An operator slides a pine box of up to 10 kg onto a shuttle plate from the front. Something has to stop it in the right place and square to the machine, every time.

- The box is 435 mm long, and its bottom wall is 20 mm thick. Its rear face must come to rest at y = 0.
- The shuttle plate is 12 mm aluminium and ends at y = +10. A drag chain runs from y = +13.
- A fixed jaw and a moving clamp plate stand at the two ends of the box; stay within its length.
- Allow for a careless push of 200 N.
- The piece has to be replaceable from above.
- One per machine, 20 a year.

A long, low bar squares the box better than two pins. At 400 mm it uses most of the box's 435 mm and stays clear of the jaws at both ends.

It is 10 mm deep, which fills the strip between the box and the plate's edge and leaves 3 mm to the drag chain. Its height of 20 mm equals the bottom wall, so it bears on the solid edge of that board.

Three M4 screws go down through 4.5 mm holes, 170 mm apart. A 200 N push at mid-height makes 2 N m; over the 5 mm from screw to rear edge that is 400 N, or about 133 N a screw.

The section is a stock 20 x 10 flat of 6061, so the work is one saw cut to length and three drilled holes.

The model, in build123d:

```python
"""Back stop. The origin is the middle of its underside, so the box's rear face, y = 0 in the brief, lies at y = -5 here."""

from build123d import *

UP = (0, 0, 1)
RIGHT = (1, 0, 0)
BACK = (0, 1, 0)
CLEAR = {3: 3.4, 4: 4.5, 5: 5.5, 6: 6.6, 8: 9, 10: 11}  # ISO 273 clearance holes
SINK = {4: 8, 5: 9.5, 6: 11, 10: 17.5}  # counterbores for ISO 4762 heads


def span(size, middle=0):
    return middle - size / 2, middle + size / 2


BACK_STOP, BACK_STOP_SCREWS = (400, 10, 20), (-170, 0, 170)


def at(x, y, z, way=UP, across=None):
    """A place whose z points along way."""
    return Location(Plane((x, y, z), x_dir=across or (BACK if abs(Vector(way).X) > 0.01 else RIGHT), z_dir=way))


def block(xs, ys, zs, mode=Mode.ADD):
    with Locations((min(xs), min(ys), min(zs))):
        Box(abs(xs[1] - xs[0]), abs(ys[1] - ys[0]), abs(zs[1] - zs[0]), align=Align.MIN, mode=mode)


def holes(points, d, depth, way=UP, lead=0, pointed=False, mode=Mode.SUBTRACT):
    """Holes whose mouths face way."""
    down = (Align.CENTER, Align.CENTER, Align.MAX)
    with Locations(*[at(*point, way) for point in points]):
        Cylinder(d / 2, depth, align=down, mode=mode)
        if lead:
            Cone(d / 2, d / 2 + lead, lead, align=down, mode=mode)
        if pointed:
            with Locations((0, 0, -depth)):
                Cone(0, d / 2, 0.3 * d, align=down, mode=mode)


def screw_holes(points, size, depth, way=UP, sunk=0):
    holes(points, CLEAR[size], depth, way)
    if sunk:
        holes(points, SINK[size], sunk, way)


length, width, height = BACK_STOP
with BuildPart() as stop:
    block(span(length), span(width), (0, height))
    screw_holes([(x, 0, height) for x in BACK_STOP_SCREWS], 4, height)

result = stop.part
```
